Inside a furnace, ceramic rings and foil screens are held at their heights by four equal uprights. Design the upright; 240 a year.

- Datum: the furnace axis, with z = 0 at the top of the tantalum base plate, 2 mm thick, which has notches for the uprights from 33 mm radius outwards.
- Rings: 71.6 mm across, 1 mm thick, undersides at z = 23.5, 43.5, 67.5, 91.5, 113.5, 124.5 and 147.5 mm.
- Screens of 0.1 mm foil at z = 7, 8.5, 10 and 11.5 mm.
- Rings and screens have rim notches 1 mm wide, down to 34.2 mm radius. The uprights go in from the side.
- Foil of 72 mm bore is then wound round them up to z = 146.8 mm, inside a shield of 77 mm bore.
- A leaning crucible pushes the top ring outwards with 6 N.
- A cover lies at z = 151 mm. Hot vacuum.

The uprights are welded to tantalum and work beside the heaters, so they are 0.5 mm tantalum sheet. A laser cuts all eleven notches in one pass, so the heights do not depend on the fitter.

The strip spans 33 to 35.8 mm radius, just inside the wound foil. Notches run out to 34.3 mm and leave 1.5 mm of strip behind them. Those for rings are 1.3 mm high, because ceramic needs a loose fit; those for screens are 0.5 mm.

The top ring's push would bend so thin a strip into the foil. So the strip ends in a head, 2.5 mm high, that reaches out to 38.4 mm, only 0.1 mm from the shield. The top ring's notch lies at the level of this head, and the 6 N goes straight into the shield. The head stops 1.2 mm below the cover, as room for the strip to lengthen.

The model, in OpenSCAD:

```openscad
// Ring rail. Heights here count from the mounting flange's face: the brief's z = 0,
// the top of the base plate, lies at PLATE_Z = 131.5.

$fn = 96;

EDGE = 0.5;
SLIP = 0.1;  // play on the diameter of what slips together
PLATE_D = 76.8;
PLATE_Z = 131.5;
PLATE_T = 2;
TOP_Z = 283.5;
SHEET = 0.5;
GROWTH = 1.2;
BASE_HEATER_Z = 156;
TIP_HEATER_L = 36;
LIP_GAP = 1.5;
TIP_HEATER_Z = TOP_Z - LIP_GAP - TIP_HEATER_L;
RING_D = 71.6;
RING_T = 1;
BASE_RINGS = [175, 199, 223];
TIP_RINGS = [256, 279];
FLOOR_RINGS = [BASE_HEATER_Z - RING_T, TIP_HEATER_Z - RING_T];
RAIL_R = 33;
RAIL_ROOT = 34.3;
RAIL_HEAD = 2.5;
DISCS = [for (k = [0:3]) PLATE_Z + 7 + 1.5 * k];
TOP_T = 1;
SHIELD_Z = PLATE_Z - PLATE_T;
RAIL_END = TOP_Z - TOP_T - GROWTH;
eps = 0.01;

module notch(z, w) {
    translate([RAIL_R - eps, z])
        square([RAIL_ROOT - RAIL_R + eps, w]);
}

// x is r, y is z: a notch for each shield and ring, and a head that bears on the outer shield.
module rail_outline() {
    difference() {
        polygon([
            [RAIL_R, SHIELD_Z],
            [RING_D / 2, SHIELD_Z],
            [RING_D / 2, RAIL_END - RAIL_HEAD],
            [PLATE_D / 2, RAIL_END - RAIL_HEAD],
            [PLATE_D / 2, RAIL_END - EDGE],
            [PLATE_D / 2 - EDGE, RAIL_END],
            [RAIL_R, RAIL_END]
        ]);
        for (z = DISCS)
            notch(z, SHEET);
        for (z = concat(FLOOR_RINGS, BASE_RINGS, TIP_RINGS))
            notch(z, RING_T + 3 * SLIP);
    }
}

module rail() {
    linear_extrude(height = SHEET)
        rail_outline();
}

rail();
```
